- Side of a bracket that carries a 75 g recording camera on a quadcopter's roof. Left and right should be one part.
- Datum: roof's top face at the cheek's rear end; x forward, y up.
- The roof is 1.5 mm thick and can be slotted. Boards fill the bay below, so nuts there can't be reached; 5 mm under the roof is free.
- A 1.5 mm seat plate slopes up at 35 degrees, with its middle at (9.3, 9.8). It is 21.2 mm long, and its side tabs are 8.6 mm wide.
- Two 5 mm spacers with M3 threads join the cheeks, at (10.6, 3.1) and (19.2, 19). Tightening them moves each cheek inward.
- Load on the pair: 8 N fore or aft, 30 mm above the roof.
- 4,000 a year, at first for low-cost bench sets that don't fly, then for flight from the same drawing.

With no access for nuts, the cheek grips the roof itself. Two hooks drop through slots and slide 2.5 mm forward under it. Tightening the spacers' screws then draws the shanks sideways into notches, 0.5 mm deep and 5.1 mm long, in the slots' inner walls. Without these notches an aft push would slide the hooks back out. Their jaws are 1.6 mm high for the 1.5 mm roof, and their soles end 3.1 mm below it.

The camera's push gives 240 N mm on the pair. The rear hook, about 13 mm behind the front edge, takes 120 / 13 = 9 N. Its neck is 4.5 x 1.5 mm, and with the pull 5 mm off its middle the stress is about 10 MPa. Phenolic laminate bears that, so the bench set uses it for its price. Flying sets are cut from carbon-epoxy.

The outline is routed from 1.5 mm sheet with a 1 mm cutter, small enough for the jaws. The upper edge runs parallel to the seat plate, and an ear of 2.7 mm radius surrounds the upper screw. Lead-ins on both faces let one shape serve left and right.

The part in CadQuery (millimetres):

```python
"""Cheek. Side of the bracket: stands on the deck, with two hooks under it."""

import math
import cadquery as cq

BOLT_HOLE = 3.2  # M3 clearance
LEAD_IN = 0.3  # on the tab slot and the bolt holes
CORNER_R = 0.8  # lower corners of the hooks
THIN_T = 1.5  # deck, cheeks, bracket plate
TAB_PLAY = 0.1  # of a tab in its slot, along and across
SLOPE = 35
BRACKET_CENTRE = (9.3, 9.8)  # middle of the bracket plate
BRACKET_L = 21.2
BRACKET_TAB_W = 8.6
CROSS_TOP, CROSS_LOW = (19.2, 19), (10.6, 3.1)
CHEEK_REAR, CHEEK_FRONT = 0, 19.3
CHEEK_KNEE = (CHEEK_FRONT, 9, 15)  # here the front edge starts to lean forward
CHEEK_HEEL_R, CHEEK_THROAT_R = 3, 2
CHEEK_RIM = 2.6  # from the bracket plate's middle to the sloping edge
CHEEK_EAR_R = 2.7
CHEEK_TIE, CHEEK_TIE_D = (4.2, 3.1), 2
HOOK_PITCH, HOOK_SHANK, HOOK_REACH, HOOK_H = 11.5, 5, 2.5, 3
HOOK_JAW = THIN_T + TAB_PLAY
HOOK_LEAD_IN = 0.5
HOOK_RELIEF_R = 0.55
HOOKS = [CHEEK_REAR, CHEEK_REAR + HOOK_PITCH]  # rear faces of the shanks


def polar(start, angle, length):
    return start[0] + length * math.cos(math.radians(angle)), start[1] + length * math.sin(math.radians(angle))


def corner_reach(play):
    """How far the square edge of a thin sheet goes into the round end of a slot that is wider by that play."""
    return math.sqrt((THIN_T + play) ** 2 - THIN_T**2) / 2


rim = polar(BRACKET_CENTRE, SLOPE + 90, CHEEK_RIM)
heel = polar(rim, SLOPE, (CHEEK_REAR - rim[0]) / math.cos(math.radians(SLOPE)))
throat = polar(rim, SLOPE, BRACKET_L / 2)
reach = cq.Vector(*CROSS_TOP) - cq.Vector(*CHEEK_KNEE[:2])
lean = math.degrees(math.atan2(reach.y, reach.x) - math.asin(CHEEK_EAR_R / reach.Length))
brow = polar(CROSS_TOP, lean - 90, CHEEK_EAR_R)  # the front edge runs into the ear on a tangent
# the sloping edge passes this far above the middle of the ear, and meets the ear at the notch
rise = (throat[1] - CROSS_TOP[1]) * math.cos(math.radians(SLOPE)) - (throat[0] - CROSS_TOP[0]) * math.sin(math.radians(SLOPE))
notch = polar(CROSS_TOP, SLOPE + 180 - math.degrees(math.asin(rise / CHEEK_EAR_R)), CHEEK_EAR_R)
sole, tip, root = -HOOK_JAW - HOOK_H, HOOK_SHANK + HOOK_REACH, HOOK_SHANK + corner_reach(TAB_PLAY)
relief = HOOK_RELIEF_R * math.sqrt(2)  # width of the relief along each side of its corner

rear, front = HOOKS
cheek = (
    cq.Workplane("XY")
    # rear hook
    .moveTo(rear, sole)
    .lineTo(rear + tip, sole)
    .lineTo(rear + tip, -HOOK_JAW)
    .lineTo(rear + root, -HOOK_JAW)
    .threePointArc((rear + root - HOOK_JAW / 2, -HOOK_JAW / 2), (rear + root, 0))
    # front hook, with a relief behind its shank
    .lineTo(front - relief, 0)
    .threePointArc((front, 0), (front, -relief))
    .lineTo(front, sole)
    .lineTo(front + tip, sole)
    .lineTo(front + tip, -HOOK_JAW)
    .lineTo(front + root, -HOOK_JAW)
    .threePointArc((front + root - HOOK_JAW / 2, -HOOK_JAW / 2), (front + root, 0))
    # front edge, ear and sloping edge
    .lineTo(CHEEK_FRONT, 0)
    .lineTo(*CHEEK_KNEE[:2])
    .lineTo(*brow)
    .threePointArc(polar(CROSS_TOP, 90, CHEEK_EAR_R), notch)
    .lineTo(*heel)
    .close()
    .extrude(THIN_T)
)

corners = [(CHEEK_FRONT, 0, HOOK_LEAD_IN), CHEEK_KNEE, (*notch, CHEEK_THROAT_R), (*heel, CHEEK_HEEL_R)]
for x in HOOKS:
    corners += [(x, sole, CORNER_R), (x + tip, sole, CORNER_R), (x + tip, -HOOK_JAW, HOOK_LEAD_IN)]
for x, y, radius in corners:
    cheek = cheek.edges("|Z").edges(cq.selectors.NearestToPointSelector((x, y, THIN_T / 2))).fillet(radius)

# a round-ended slot for the bracket's square tab, and the bolt holes
slot_w = THIN_T + TAB_PLAY
slot_l = BRACKET_TAB_W + TAB_PLAY - 2 * corner_reach(TAB_PLAY) + slot_w
cheek = cheek.pushPoints([BRACKET_CENTRE]).slot2D(slot_l, slot_w, SLOPE).cutBlind(THIN_T)
cheek = cheek.pushPoints([CROSS_TOP, CROSS_LOW]).circle(BOLT_HOLE / 2).cutBlind(THIN_T)

# the same cheek serves left and right
mouths = [edge for face in cheek.faces("|Z").vals() for wire in face.innerWires() for edge in wire.Edges()]
cheek = cheek.newObject(mouths).chamfer(LEAD_IN)

cheek = cheek.pushPoints([CHEEK_TIE]).circle(CHEEK_TIE_D / 2).cutBlind(THIN_T)

result = cheek
```
